Design the shaft that carries and turns one tail fin of a towed vehicle; 48 a year. Distances r run outward from the hull's axis.

The shaft goes in from outside, through a 23 mm hole in the tail shell at r = 103. It runs in two plastic bushes of 20 mm bore, at r = 15 to 31.5 and 64.5 to 86; their seat ends at r = 8. Between them sits a lever with a 20 mm bore, already in place and out of sight. A shoulder screw, 8 mm with an M6 thread, fixes it from aft at r = 54. Its head rests on the lever 13 mm from the shaft's axis, and its shoulder is 10 mm long, so that it ends 3 mm from that axis.

The plastic fin starts at r = 106 and is 21.5 mm thick at r = 215. Two M4 screws hold it at r = 135 and 190, square to the lever's screw. Water pushes the fin's flat side with 390 N at r = 220, and the drive can twist the shaft with 29 N m. Sea water floods everything.

Bending decides this shaft. Where its flats begin, just inside the fin's root at r = 101, the moment is 390 N x 119 mm = 46 N m. The fin is thin, so the shaft there has two flats 13 apart on a 19.5 round. That gives about 100 MPa, half of what 316 yields at. The flats also turn the fin, so its two screws only keep it on.

Inside, the shaft is turned to 19.94 for the bushes. A taper 6 long on its nose finds the lever's hidden bore. A collar of 22 passes the 23 mm hole and stops on the outer bush, which sets the depth. The flats show from outside along which line the cross hole lies. That hole is bored 8 for the shoulder and continues at M6, so the lever's screw enters from one side only, and the flats look the same after half a turn. So a punch mark 1 mm wide on the outer end tells the two sides apart. It lies 6 mm off the axis, on the side of the 8 mm bore, and the shaft goes in with the mark aft.

The shaft runs from r = 9 to 215, long enough to reach past both fin screws.

CAD program (build123d, mm):

```python
"""Fin shaft. Its nose finds the tiller, its collar stops on the outer bush, and the tang's flats and the mark on its end show how its cross hole lies."""

from build123d import *

SHAFT_D, SHAFT_FROM, TANG_D, TANG_T, TANG_FROM, TANG_TO, FIN_SCREW_RS = 20, 9, 19.5, 13, 101, 215, (135, 190)
BUSH_FLANGE = 1.5
OUTER_BUSH_L = 21.5
SHAFT_NOSE = (3.5, 6)
COLLAR_D = 22
CARRIER_FLAT = 66
TILLER_BOLT_R = 54
SHOULDER_D = 8
MARK_D, MARK_X = 1, 6
BOTH = (1, -1)
UP = (Align.CENTER, Align.CENTER, Align.MIN)


def turned(outline):
    return Solid.revolve(Face(Wire.make_polygon([(r, 0, z) for r, z in outline])), 360, Axis.Z)


def Turned(*outline, mode=Mode.ADD):
    """A body of revolution about z through points (radius, z)."""
    return BasePartObject(Part() + turned(outline), mode=mode)


def Drilled(d, depth, blind=False):
    """A hole down from the face, with the drill's point if it is blind."""
    return Turned((0, 1.5), (d / 2, 1.5), (d / 2, -depth), (0, -depth - 0.3 * d * blind), mode=Mode.SUBTRACT)


COLLAR_FROM = CARRIER_FLAT + OUTER_BUSH_L - BUSH_FLANGE + 0.2

r, tang, collar = SHAFT_D / 2 - 0.03, TANG_D / 2, COLLAR_D / 2
with BuildPart() as shaft:
    Turned((0, SHAFT_FROM), (r - SHAFT_NOSE[0], SHAFT_FROM), (r, SHAFT_FROM + SHAFT_NOSE[1]), (r, COLLAR_FROM), (collar, COLLAR_FROM), (collar, TANG_FROM - 2), (tang, TANG_FROM),
           (tang, TANG_TO - 1), (tang - 1, TANG_TO), (0, TANG_TO))
    with Locations(*((0, s * (TANG_T + SHAFT_D) / 2, TANG_FROM) for s in BOTH)):
        Box(SHAFT_D, SHAFT_D, TANG_TO, align=UP, mode=Mode.SUBTRACT)
    with Locations(Pos(SHAFT_D / 2, 0, TILLER_BOLT_R) * Rot(0, 90, 0)):
        Drilled(SHOULDER_D, 8.5, blind=True)  # H7, for the tiller bolt's shoulder
        Drilled(6, SHAFT_D + 1)
    with Locations(*((0, 0, z) for z in FIN_SCREW_RS)):
        Cylinder(2, SHAFT_D, rotation=(90, 0, 0), mode=Mode.SUBTRACT)
    with Locations((MARK_X, 0, TANG_TO)):  # punch mark on the side of the shoulder's bore; it goes in aft
        Turned((0, MARK_D / 2), (MARK_D, MARK_D / 2), (0, -MARK_D / 2), mode=Mode.SUBTRACT)

result = shaft.part
```
